A mobile robot charges itself at a dock through two brass contacts in its nose. Please design the piece that holds them and insulates them from the steel behind. The circuit is 48 V, 25 A, and the dock's springs press on each contact with 30 N.

Measure from the centre of the mounting face, a 3 mm steel bracket:
- M4 nuts in the bracket at ±65 mm across and ±24 mm up.
- A window in the bracket, 110 × 50 mm, for the terminals.
- Contacts at ±30 mm across. Each has a head 30 mm in diameter and 5 thick, a shank 11.9 in diameter and 19 long, then a shoulder and an M8 stud. The heads' faces must stand 24 mm ahead of the bracket.
- The plastic nose cover has an opening of 156 × 74 mm with 14 mm corners; its outer face lies 23 mm ahead of the bracket.

It is used indoors and wiped often. One per robot, 100 a year.

Acetal insulates, takes up little water and mills cleanly. At 100 a year a block cut from sheet needs no mould.

The outline is 154 × 72 mm with 13 mm corners, which leaves a 1 mm gap all round in the cover's opening. It is 22 mm thick, so its face lies 1 mm behind the cover's.

Each contact sits in a recess 31 mm across and 3 deep. That leaves 19 mm of plastic, the length of the shank, and brings the head's face to 24 mm. The nut then tightens on the brass shoulder and does not squeeze the plastic, which would creep and let the joint loosen. The recesses stand 29 mm apart, ample for 48 V.

The four M4 screws sit in counterbores 5 mm deep, so their 4 mm heads stay below the face and clear of the dock.

CAD program (FreeCAD, mm):

```python
"""Charge plate. x runs across, y up, and z forward from the mounting face, whose centre is at y = 215."""

import FreeCAD as App
import Part
from FreeCAD import Vector

CLEAR = {3: 3.4, 4: 4.5, 5: 5.5, 6: 6.6, 8: 9, 10: 11}
PORT_PLATE = (154, 72, 215)  # width, height, y of its centre
PORT_CORNER = 13


def drilled(d, depth, p):
    return Part.makeCylinder(d / 2, depth, p - Vector(0, 0, depth))


def corners(x, y):
    return [Vector(i * x, j * y, 0) for i in (-1, 1) for j in (-1, 1)]


PORT_SCREWS = [Vector(0, PORT_PLATE[2], 0) + p for p in corners(PORT_PLATE[0] / 2 - 12, PORT_PLATE[1] / 2 - 12)]
PORTS = [Vector(side * 30, PORT_PLATE[2], 0) for side in (-1, 1)]
PORT_DEPTH = 22
PORT_RECESS = 31
CONTACT = (12, 20, 6.2, 2)  # hole for its shank, length of its M8 stud, diameter and width of the relief
bore = CONTACT[0]

width, height, z = PORT_PLATE
part = Part.makeBox(width, height, PORT_DEPTH, Vector(-width / 2, z - height / 2, 0))
part = part.makeFillet(PORT_CORNER, [e for e in part.Edges if e.BoundBox.ZLength > PORT_DEPTH / 2])

top = Vector(0, 0, PORT_DEPTH)
for p in PORT_SCREWS:
    part = part.cut(drilled(CLEAR[4], PORT_DEPTH, top + p))
    part = part.cut(drilled(8, 5, top + p))
for p in PORTS:
    part = part.cut(drilled(bore, PORT_DEPTH, top + p))
    part = part.cut(drilled(PORT_RECESS, 3, top + p))

result = part
Part.show(result)
```
